- A swinging arm that takes up slack in a label web between reel and feed. Datum: its upright pivot axis.
- Pivot: a shoulder screw from above, 10 mm diameter, shoulder 12.2 mm long, head 16 mm across. It runs in a bronze bush with a 12 mm body, 10 mm long, and a 2 mm flange that lies underneath.
- Web roller: its axle stands on top, 163 mm from the pivot, held by an M6 countersunk screw from below.
- Spring: a 6 mm pin, 35 mm from the pivot on the opposite side, pulled with up to 93 N. The pin hangs down, and the spring hooks on 25 mm below the arm's underside.
- Brake cord: a 6 mm pin, 45 mm out on the roller's side.
- All four points lie on one line. The arm swings 45° and must neither bind nor rattle.
- 200 a year.

The points lie in line, so a straight bar does: 226 × 25 × 10 mm, laser-cut from 6061 aluminium plate.

The spring's moment is 93 N × 35 mm = 3.3 N m. Beside the 12 mm pivot bore this gives about 3.7 MPa. The spring pulls 30 mm below the middle of the plate's thickness, so it also twists the bar with up to 93 N × 30 mm = 2.8 N m, which gives about 4.3 MPa of shear in the full 25 × 10 mm section. Both are small for 6061, so width is set by the holes and not by strength.

The pivot needs the care. Bush and flange are 12 mm long together, and the shoulder is 12.2 mm, which leaves 0.2 mm of end play. Plate thickness varies by more than that, and a thick plate would be clamped under the screw's head. An 18 mm spot face, 1 mm deep, therefore lowers the metal round the bush. The 16 mm head then meets only bronze, whatever the plate measures.

The pivot and both pin holes go through the full thickness with lead-in chamfers, as their parts are pressed in. A laser's hole is too rough and tapered for that, so these three are left out of the laser's cut and drilled, and the pivot is reamed to 12 H7. The roller's hole is countersunk from below, so its screw head clears what lies under the arm.

The part in build123d (millimetres):

```python
"""Dancer arm."""

from build123d import *

UP = (0, 0, 1)
DOWN = (0, 0, -1)
BASE = (Align.CENTER, Align.CENTER, Align.MIN)
CLEAR = {3: 3.4, 4: 4.5, 5: 5.5, 6: 6.6, 8: 9, 12: 13, 16: 17}
LEAD_IN = 0.5
ANCHOR_D = 6
DANCER_L = 163
DANCER_TAIL = 35
DANCER_T = 10
SPOT_FACE_D, SPOT_FACE = 18, 1  # the bush stands proud of it, so bush and shoulder screw alone set the arm's 0.2 of end play
CORD_ARM = 45


def axes(points, way):
    return Locations(*[Plane(p, z_dir=way) for p in points])


def bore(points, way, d, depth, lead_in=0):
    """Flat-bottomed or through holes that start at the points."""
    with axes(points, way):
        Cylinder(d / 2, depth, align=BASE, mode=Mode.SUBTRACT)
        if lead_in:
            Cone(d / 2 + lead_in, d / 2, lead_in, align=BASE, mode=Mode.SUBTRACT)


def countersunk(points, way, size, depth):
    """Clearance holes for ISO 10642 heads."""
    bore(points, way, CLEAR[size], depth, lead_in=1.12 * size - CLEAR[size] / 2)


with BuildPart() as part:
    with BuildSketch():
        with Locations(((DANCER_L - DANCER_TAIL) / 2, 0)):
            RectangleRounded(DANCER_L + DANCER_TAIL + 28, 25, 2)
    extrude(amount=DANCER_T)
    bore([(0, 0, 0)], UP, 12, DANCER_T, LEAD_IN)
    bore([(0, 0, DANCER_T)], DOWN, SPOT_FACE_D, SPOT_FACE)
    bore([(-DANCER_TAIL, 0, 0), (CORD_ARM, 0, 0)], UP, ANCHOR_D, DANCER_T, LEAD_IN)
    countersunk([(DANCER_L, 0, 0)], UP, 6, DANCER_T)

result = part.part
```
